A lamp and camera head stands on a short mast on a rover's deck. This is the upright between the mast's foot and the head. Heights are from the seat in the foot.

- Foot: a plastic socket, 16.3 mm bore, from 0 to 45 mm.
- Head: a plastic socket, also 16.3 mm bore, reaching down 26 mm from its seat at 164 mm. The lamp's axis is at 217 mm.
- A 2.4 mm lead runs from the head down into the body and must not show.
- Someone will knock the head or grab it: take 100 N sideways at the lamp's axis, with no lasting bend.
- It is in full view, in damp, dusty air.
- Two a year.

Both sockets suit a stock 16 mm tube, with 0.3 mm left for adhesive. I saw it to 164 mm, so it stands on the foot's seat and meets the head's. No holes or threads are needed, and the lead runs down the 14 mm bore.

The knock decides the wall. The foot lets go of the tube at 45 mm, so the arm is 217 − 45 = 172 mm and the moment 17.2 N m. A 1 mm wall has a section modulus of 166 mm³, which gives about 103 MPa. Stainless 304 yields at roughly twice that. The tube weighs about 60 g.

Stainless steel also needs no coating that could chip in view; the tube is simply polished.

The model, in FreeCAD:

```python
"""Mast tube."""

import FreeCAD as App
import Part
from FreeCAD import Vector

DECK_Z = 465
MAST_D = 16
MAST_WALL = 1
MAST_SEAT = 8
HEAD_Z = 637

MAST_L = HEAD_Z - DECK_Z - MAST_SEAT


def make_mast_tube():
    tube = Part.makeCylinder(MAST_D / 2, MAST_L)
    bore = Part.makeCylinder(MAST_D / 2 - MAST_WALL, MAST_L)
    return tube.cut(bore)


result = make_mast_tube()
Part.show(result)
```
